Turned by hand through 270°, this part raises a mower's cutter by 30 mm and holds it at every quarter turn. Heights are from its underside, on the dial's axis. It turns on a fixed post, 13.35 mm across and 15 mm high, and stands on a shoulder, 20 mm across, at the post's foot. The cutter's finger rests on it with up to 12 N, 23 mm from the axis, by a round nose 3 mm thick and 8 mm long, between 8 and 38 mm up. From below, a sprung 5 mm ball presses with 6 to 12 N at a radius of 21 mm; its fixed column, 11.5 mm across, ends at -1.4 mm and can take the end stops. The upper end passes a 16.5 mm sleeve from 51 mm up, is sealed against rain by a 16 x 2 mm O-ring at 63.6 mm, and drives the dial, which is clamped at 75.5 mm. Dust gets in; nobody will grease it. Yearly: 40,000.

With no grease, the sliding faces ask for acetal, and injection moulding forms ramp, shaft and stops in one piece.

The ramp is the top of a wall, 4 mm thick at the low end and 3.3 mm at the high end, and climbs 40 mm a turn, a slope of 15.5° at 23 mm. The cutter's weight could turn it back with 12 × 40 / 2π = 76 N mm. Four dips, 1 mm deep, stop that: with 6 N on the ball they hold about 170 N mm.

Two lugs under the disc meet the ball's column at the ends of travel, and a web backs each lug with the other.

The bore is 13.7 mm at its mouth, which leaves 0.35 mm of play on the post. A 16.1 mm shaft passes the sleeve and ends in two flats, 10 mm apart, that turn the dial. A 5.6 mm hole takes a brass M4 insert for the dial's screw.

CAD program (build123d, mm):

```python
"""Height cam. z = 0 lies 152 mm (CAM_Z) below the disc's underside."""

import math
from build123d import *

def tan(degrees):
    return math.tan(math.radians(degrees))


def polar(r, degrees):
    return r * math.cos(math.radians(degrees)), r * math.sin(math.radians(degrees))


def oblong(length, width, r=0, at=(0, 0)):
    return [(at[0] + sx * length / 2, at[1] + sy * width / 2, r) for sx, sy in ((-1, -1), (1, -1), (1, 1), (-1, 1))]


WALL = 3.5  # thickness of the disc
SUB = Mode.SUBTRACT
CUT_HIGH = 60
CUT_LOW = 30
WELL_Z = 214
SLEEVE_Z = 203  # lower end of the dial's sleeve
INSERT_HOLE = 5.6
INSERT_L = 8.2
INSERT_FLANGE = (8, 1.1)
LIFT = CUT_HIGH - CUT_LOW
CAM_Z, CAM_R, CAM_WALL, CAM_TOP, DIAL_TURN = 152, 25, 4, 190, 270
CAM_LEAD = LIFT * 360 / DIAL_TURN
CAM_SHAFT, CAM_KEY, CAM_END = 16, (13.4, 10), 227.5
CAM_BORE = 13.7
DETENT_R = 21
DETENT_DIP = 1
DETENT_COLUMN = 11.5
DETENT_BALL = 5
BALL_Z = CAM_Z + DETENT_DIP - DETENT_BALL / 2


def peg(at, z0, z1, d0, d1=None):
    """A cylinder or cone along z, d0 across at z0 and d1 at z1."""
    base = Plane((at[0], at[1], z0), z_dir=(0, 0, 1 if z1 > z0 else -1))
    return Solid.make_cylinder(d0 / 2, abs(z1 - z0), base) if d1 in (None, d0) else Solid.make_cone(d0 / 2, d1 / 2, abs(z1 - z0), base)


def boss(at, tip, root, d, draft=0.7):
    """A boss, d across at its tip, that widens toward its root."""
    return peg(at, tip, root, d, d + 2 * abs(root - tip) * tan(draft))


def grown(corners, grow):
    """The corners (x, y, radius) of an outline, moved outward."""
    points = [Vector(c[0], c[1]) for c in corners]
    turn = math.copysign(1, sum(a.cross(b).Z for a, b in zip(points, points[1:] + points[:1])))
    moved = []
    for k, p in enumerate(points):
        u, v = (p - points[k - 1]).normalized(), (points[(k + 1) % len(points)] - p).normalized()
        p = p + Vector(u.Y + v.Y, -u.X - v.X) * (turn * grow / (1 + u.dot(v)))
        r = corners[k][2] if len(corners[k]) > 2 else 0
        moved.append((p.X, p.Y, r and max(r + grow * math.copysign(1, u.cross(v).Z * turn), 0.4)))
    return moved


def rounded(corners, grow=0):
    """The wire through corners (x, y, radius) in the xy plane, grown outward."""
    points = [Vector(c[0], c[1]) for c in corners]
    bends = []
    for k, (x, y, r) in enumerate(grown(corners, grow)):
        p, u, v = Vector(x, y), (points[k] - points[k - 1]).normalized(), (points[(k + 1) % len(points)] - points[k]).normalized()
        half = math.acos(max(-1, min(1, u.dot(v)))) / 2
        back = r * math.tan(half)
        bends.append((p - u * back, p + (v - u).normalized() * (r / math.cos(half) - r), p + v * back) if r else (p, p, p))
    edges = []
    for (a, mid, b), (c, _, _) in zip(bends, bends[1:] + bends[:1]):
        edges += [Edge.make_three_point_arc(a, mid, b)] if (a - b).length > 1e-6 else []
        edges += [Edge.make_line(b, c)] if (b - c).length > 1e-6 else []
    return Wire(edges)


def stack(corners, *levels):
    """A solid through one outline at several levels (z, how far it has grown there)."""
    return Solid.make_loft([rounded(corners, grow).moved(Pos(0, 0, z)) for z, grow in levels], ruled=True)


def drafted(corners, z0, z1, draft=1, grow=0):
    """An outline drawn from z0 to z1; a positive draft narrows it on the way."""
    return stack(corners, (z0, grow), (z1, grow - abs(z1 - z0) * tan(draft)))


def turned(profile):
    """A half section (r, z, radius) revolved about z."""
    return Solid.revolve(Plane.XZ * Face(rounded(profile)), 360, Axis.Z)


def dial_key(z0, z1, grow=0):
    """The two-flat end of the cam's shaft."""
    return boss((0, 0), z1, z0, CAM_KEY[0] + 2 * grow, 0.5) & drafted(oblong(20, CAM_KEY[1] + 2 * grow), z1, z0, -0.5)


inner, shoulder, end = CAM_R - CAM_WALL, SLEEVE_Z - 0.4, CAM_END - INSERT_FLANGE[1]  # the dial is clamped on the insert's flange
height = lambda angle: CAM_TOP + CAM_LEAD * angle / 360
angles = range(-DIAL_TURN - 15, 31, 15)
over_ramp = [Wire.make_polygon([(*polar(r, a), z) for r, z in ((inner - 2, height(a)), (CAM_R + 2, height(a)), (CAM_R + 2, CAM_TOP + 12), (inner - 2, CAM_TOP + 12))]) for a in angles]
gap = [polar(15, 15), polar(40, 15), polar(40, 345 - DIAL_TURN + 4), polar(15, 345 - DIAL_TURN + 4)]
with BuildPart() as cam:
    add(turned([(inner - 0.2, CAM_Z + 1), (CAM_R, CAM_Z + 1), (CAM_R - 0.5, CAM_TOP + 4), (inner + 0.3, CAM_TOP + 4)]))
    add(Solid.make_loft(over_ramp), mode=SUB)
    add(drafted(gap, CAM_Z + WALL, CAM_TOP + 6, -1), mode=SUB)
    add(turned([(0, WELL_Z - 1), (4.9, WELL_Z - 1), (5.1, shoulder - 3), (6.4, shoulder - 4), (CAM_BORE / 2, CAM_Z + 0.6), (7.4, CAM_Z), (CAM_R + 0.1, CAM_Z), (CAM_R + 0.05, CAM_Z + WALL), (10, CAM_Z + WALL, 1),
                (9.5, shoulder), (CAM_SHAFT / 2 + 0.05, shoulder), (CAM_SHAFT / 2 - 0.08, WELL_Z + 2.4), (CAM_SHAFT / 2 - 0.7, WELL_Z + 3), (0, WELL_Z + 3)]))
    add(dial_key(WELL_Z + 2, CAM_END) & peg((0, 0), WELL_Z, end, CAM_SHAFT))
    add([peg((0, 0), end, end - INSERT_L, INSERT_HOLE), peg((0, 0), end - INSERT_L, WELL_Z + 1, INSERT_HOLE, INSERT_HOLE - 0.2)], mode=SUB)
    with Locations(*[(*polar(DETENT_R, 180 - k * DIAL_TURN / 3), BALL_Z) for k in range(4)]):
        Sphere(DETENT_BALL / 2 + 0.02, mode=SUB)
    for angle, side in ((180, 1), (180 - DIAL_TURN, -1)):  # the stops, which meet the detent's column
        add(Rot(0, 0, angle) * drafted(oblong(8, 2.4, at=(DETENT_R - 1, side * (DETENT_COLUMN / 2 + 1.25))), CAM_Z + 1, CAM_Z - 4.6, 1))
    add(Rot(0, 0, 225) * drafted(oblong(3, 19, at=(DETENT_R - 1.2, 0)), CAM_Z + 1, CAM_Z - 4.6, 1))  # a web that backs each stop with the other

result = cam.part
```
